A lifting column has a slot in its rear wall, 31 mm wide and 1,530 mm long. Two lugs of the moving carriage pass through it. This part closes the middle of the slot so that nobody can put a finger in.
- The lugs' inner faces are 21.4 mm apart.
- It is held only at its ends, on flat seats. Each has two M3 threads 9 mm apart and 5.5 mm deep, 7 mm from the slot's end.
- A plate on the carriage passes 11.4 mm behind the seats.
- The gap left on each side must stay under 6 mm at rest, and under 10 mm when pushed sideways with 10 N at mid-length.
- It is wiped with disinfectant. 100 are needed a year.

A span of 1.5 m held only at its ends makes this a question of stiffness. A flat strip of 1.5 x 20 mm has a second moment of under 6 mm4 against a push into the column. A flat tube of 20 x 10 mm with the same wall has about 1,180, and still clears the passing plate by 1.4 mm.

Sideways the tube has 3,800 mm4. A push of 10 N in the middle moves it 2.8 mm if the ends only rest, so the 5.5 mm gap opens to 8.3. Its 20 mm width leaves 0.7 mm to each lug.

It is 6063-T6 tube, sawn to 1,528 mm, which leaves 1 mm free at each end. The M3 heads sit inside, on the inner wall. They go in through 6.5 mm holes in the outer wall, so the plate has nothing to catch on.

CAD program (OpenSCAD, mm):

```openscad
// Slot strip. A flat tube, stiff enough that a finger can't push it aside

$fn = 96;
eps = 0.01;

CLEARANCE_M3 = 3.4;
HEAD_M3 = 5.5;
FRAME_Z = 122;
COLUMN_TOP = 1652;
COLUMN_L = COLUMN_TOP - FRAME_Z;
STRIP_W = 20;
STRIP_T = 10;
STRIP_WALL = 1.5;
STRIP_SCREW_X = 4.5;
SPIGOT_H = 14;

STRIP_SCREWS = [
    for (z = [SPIGOT_H / 2, COLUMN_L - SPIGOT_H / 2], s = [-1, 1])
        [s * STRIP_SCREW_X, z]
];

module slab(x, y, z) {
    translate([x[0], y[0], z[0]])
        cube([x[1] - x[0], y[1] - y[0], z[1] - z[0]]);
}

function both(size) = [-size / 2, size / 2];

// Holes through the wall that starts at y
module wall_holes(points, y, d) {
    for (p = points)
        translate([p[0], y - eps, p[1]])
            rotate([-90, 0, 0])
                cylinder(h = STRIP_WALL + 2 * eps, d = d);
}

difference() {
    slab(both(STRIP_W), [0, STRIP_T], [1, COLUMN_L - 1]);
    slab(both(STRIP_W - 2 * STRIP_WALL), [STRIP_WALL, STRIP_T - STRIP_WALL], [0, COLUMN_L]);
    wall_holes(STRIP_SCREWS, STRIP_T - STRIP_WALL, HEAD_M3 + 1);
    wall_holes(STRIP_SCREWS, 0, CLEARANCE_M3);
}
```
